Flat steel hose brackets, 6 mm thick, have to stand 56 mm off the machined pads of a robot's column. M8 screws of class 10.9 pass through bracket and stand-off into the casting, two to a bracket and as close as 36 mm to each other. The place is hosed down daily, and 4,000 stand-offs are needed a year.

The stand-off only has to keep its length under a tight screw and give the bracket a broad foot. A tube 24 mm across with a 9 mm hole does both. An M8 pulls with roughly 25 kN, and on π/4 × (24² - 9²) = 389 mm² that is 64 MPa, well inside 6061-T6.

The two nearest stand-offs still have 12 mm between them, enough for a hose-down to reach behind.

It is turned from bar, drilled through and cut off at 56 mm, with both faces square in one holding. Only the outer edges are chamfered, by 0.5 mm, so that they do not dig into the bracket's paint. Black paint protects the outside.

The model, in build123d:

```python
"""Spacer."""

from build123d import *

LEAD_IN = 0.5
CLEAR = {3: 3.4, 4: 4.5, 5: 5.5, 6: 6.6, 8: 9, 10: 11, 12: 13.5, 16: 17.5, 20: 22, 24: 25}


def steps(start, *runs, inside=False, edge=LEAD_IN):
    """The (radius, z) line of a turned outside or bore from runs of (diameter, up to z), with its outer corners chamfered."""
    way, line, z = -1 if inside else 1, [], start
    for k, (d, end) in enumerate(runs):
        r = d / 2
        rises = k == 0 or way * (d - runs[k - 1][0]) > 2 * edge
        falls = k == len(runs) - 1 or way * (d - runs[k + 1][0]) > 2 * edge
        line += [(r - way * edge, z), (r, z + edge)] if rises and edge else [(r, z)]
        line += [(r, end - edge), (r - way * edge, end)] if falls and edge else [(r, end)]
        z = end
    return line


def bores(start, *runs, edge=LEAD_IN):
    return steps(start, *runs, inside=True, edge=edge)


SPACER_D = 24
SPACER_LENGTH = 56


def turned(outside, inside=None, at=Plane.XY, blends=(), mode=Mode.ADD):
    """A solid of revolution between two (radius, z) lines; blends: (point, radius) of corners that are rounded."""
    inside = inside or [(0, outside[0][1]), (0, outside[-1][1])]
    with BuildSketch(Plane.XZ, mode=Mode.PRIVATE) as half:
        with BuildLine():
            Polyline(*dict.fromkeys([*outside, *inside[::-1]]), close=True)
        make_face()
        for point, radius in blends:
            fillet(half.vertices().sort_by_distance((*point, 0))[0], radius)
    revolve(at.location * half.sketch, Axis(at.origin, at.z_dir), mode=mode)


with BuildPart() as spacer:
    turned(steps(0, (SPACER_D, SPACER_LENGTH)), bores(0, (CLEAR[8], SPACER_LENGTH), edge=0))

result = spacer.part
```
